We need the seats on which the board conveyor stands in an inspection machine. Four of them sit on the machine's bed, a 20 mm mild steel plate in a welded base. The camera's rail seats on the same base are machined after welding, and the conveyor must lie parallel to them.

Datum: the seat's centre on the bed, y along the line.
- The conveyor's flat aluminium base plate rests 8 mm above the bed. From the seat's centre its solid margin reaches 25 mm toward the conveyor's middle and at least 65 mm the other way.
- Two M6 screws come down at y = ±145 and reach 6.5 mm below the plate.
- At two of the four places a 6 mm pin at y = 90 locates the plate. It starts 1 mm above the bed.
- Leads up to 5 mm thick pass under the plate between the seats.

Load: a quarter of a 42 kg conveyor, about 105 N. Dry indoor hall. 600 a year.

Parallel to the camera's rails is the hard requirement, and no loose packing piece on a welded bed will give it. I make the pad from S235 flat bar, weld it to the bed, and mill its top in the same set-up as the rail seats. Weld distortion is then cut away.

The finished pad is 50 x 330 x 8 mm. The length leaves 17 mm of steel beyond each screw's hole, and 50 mm of width, 25 to each side, ends level with the margin's inner edge. At 8 mm, the 5 mm leads pass with 3 mm to spare.

The M6 threads must go right through the pad, so that the screws' 6.5 mm can't bottom. They are cut after welding, though, and the bed closes the holes from below: a tap stopped there leaves its last 2 to 3 mm unfinished, and the full thread ends at 5 to 6 mm. So all three holes must first be drilled on 6 mm into the 20 mm bed, to let tap and reamer run through. The 6 mm hole is reamed through in the same set-up, with a small lead-in for the pin. Only two places need it, but I put it in all four pads, so there is one drilling pattern, turned round on the far side. The piece to stock is plain bar either way. A load of 105 N is nothing to this area.

CAD program (CadQuery, mm):

```python
"""Conveyor pad."""

import cadquery as cq

CONVEYOR_PAD = (50, 330, 8)
PAD_BOLT_Y = 145
PAD_DOWEL_Y = 90
LEAD_IN = 0.4


def make_conveyor_pad():
    """Welded on the bed; face and holes are machined in the set-up of the rail seats, so the conveyor lies true to the camera's rails."""
    return (
        cq.Workplane("XY")
        .box(*CONVEYOR_PAD, centered=(True, True, False))
        .faces(">Z")
        .workplane(origin=(0, 0, CONVEYOR_PAD[2]))
        .pushPoints([(0, -PAD_BOLT_Y), (0, PAD_BOLT_Y)])
        .hole(6)
        # Hole to H7, with a lead-in.
        .pushPoints([(0, PAD_DOWEL_Y)])
        .cskHole(6, 6 + 2 * LEAD_IN, 90)
    )


result = make_conveyor_pad()
```
